Please locate a lead-acid battery in the electrics box of a slope mower. It weighs 6.7 kg and measures 181 (x) × 77 (y) × 170 high. Its long bottom edges are rounded by 3. Datum: the centre of its base.

It stands over a flat sheet floor. A strap passes over it in the x direction and holds it down. The strap's legs also stop it along x. The strap's feet are 25 wide, reach from x 93.5 to 122.5 at each end, and are bolted through the floor by M8 bolts at x ±110.5.

Nothing yet stops the battery along y, the way the machine climbs. Allow three times its weight, 200 N, for banks and bumps. It must lift straight out once the strap is off. Acid mist and damp are possible. We need 800 a year.

Only the y direction is open, so the tray needs two lips and no end walls. They stand 79 apart, which gives the battery 1 on each side, and are 16 high, enough to catch it while it still lifts straight out.

The lips are 76 long, at the battery's middle. If the 200 N pressed near the top of one, it would bend with about 2.8 N m over 76 × 2²/6 = 51 mm³, or 55 MPa. DC01 sheet of 2 mm takes that.

The floor of the tray tapers into two ears, 25 wide like the strap's feet. They lie under those feet and share their bolts through 9 mm holes at ±110.5. The tray thus needs no fasteners of its own.

It is laser cut with two folds, then zinc plated, which also coats the cut edges against damp. Zinc alone does not withstand acid mist, so the tray is then coated all over with epoxy powder, 0.08 thick. The battery still has 0.9 on each side, and the M8 bolts still pass the holes.

The model, in FreeCAD:

```python
"""Battery tray. Its lips hold the battery fore and aft, the strap's legs across; its ears lie under the strap's feet. z = 0 is the tray's underside, 2 below the battery's base.

Zinc plated, then coated all over with epoxy powder, 0.08 thick, against acid mist; sizes are before coating.
"""

import math
import FreeCAD as App
import Part
from FreeCAD import Vector

SIDES = (1, -1)  # left, right
CLEAR = {3: 3.4, 4: 4.5, 5: 5.5, 6: 6.6, 8: 9, 10: 11, 12: 12.5, 20: 20.5}  # holes for screws
SHEET = 2

BATTERY = (181, 77, 170)
TRAY_L, TRAY_LIP, TRAY_PLAY = 76, 16, 1
STRAP_W, STRAP_FOOT, STRAP_BOLT_X = 25, 29, 110.5


def outline(points):
    """Makes a polygon's face in XY; a third number rounds that corner."""
    corners, edges = [], []
    for before, here, after in zip(points[-1:] + points[:-1], points, points[1:] + points[:1]):
        p = Vector(*here[:2])
        if len(here) == 2:
            corners.append((p, p, p))
            continue
        a, b = (Vector(*before[:2]) - p).normalize(), (Vector(*after[:2]) - p).normalize()
        half = a.getAngle(b) / 2
        back = here[2] / math.tan(half)
        middle = p + (a + b).normalize() * (here[2] / math.sin(half) - here[2])
        corners.append((p + a * back, middle, p + b * back))
    for a, b in zip(corners, corners[1:] + corners[:1]):
        if (a[2] - a[0]).Length > 1e-6:
            edges.append(Part.Arc(*a).toShape())
        if (b[0] - a[2]).Length > 1e-6:
            edges.append(Part.LineSegment(a[2], b[0]).toShape())
    return Part.Face(Part.Wire(edges))


STRAP_X = BATTERY[0] / 2 + SHEET + 1

half, ear, flat_half = BATTERY[1] / 2 + TRAY_PLAY + SHEET, STRAP_X + STRAP_FOOT, STRAP_W / 2
inner = half - SHEET

# folded sheet, its section drawn in XY and stood up in YZ
section = outline([
    (-half, TRAY_LIP), (-half, 0, 2 * SHEET), (half, 0, 2 * SHEET), (half, TRAY_LIP),
    (inner, TRAY_LIP), (inner, SHEET, SHEET), (-inner, SHEET, SHEET), (-inner, TRAY_LIP),
])
section.Placement = App.Placement(Vector(-TRAY_L / 2, 0, 0), App.Rotation(Vector(1, 1, 1), 120))
tray = section.extrude(Vector(TRAY_L, 0, 0))

# ears
right = [(TRAY_L / 2, 10 - half), (STRAP_X, -flat_half), (ear, -flat_half, 3), (ear, flat_half, 3), (STRAP_X, flat_half), (TRAY_L / 2, half - 10)]
ears = outline(right + [(-p[0], *p[1:]) for p in right[::-1]]).extrude(Vector(0, 0, SHEET))
for s in SIDES:
    ears = ears.cut(Part.makeCylinder(CLEAR[8] / 2, SHEET + 2, Vector(s * STRAP_BOLT_X, 0, -1)))

result = tray.fuse(ears).removeSplitter()
Part.show(result)
```
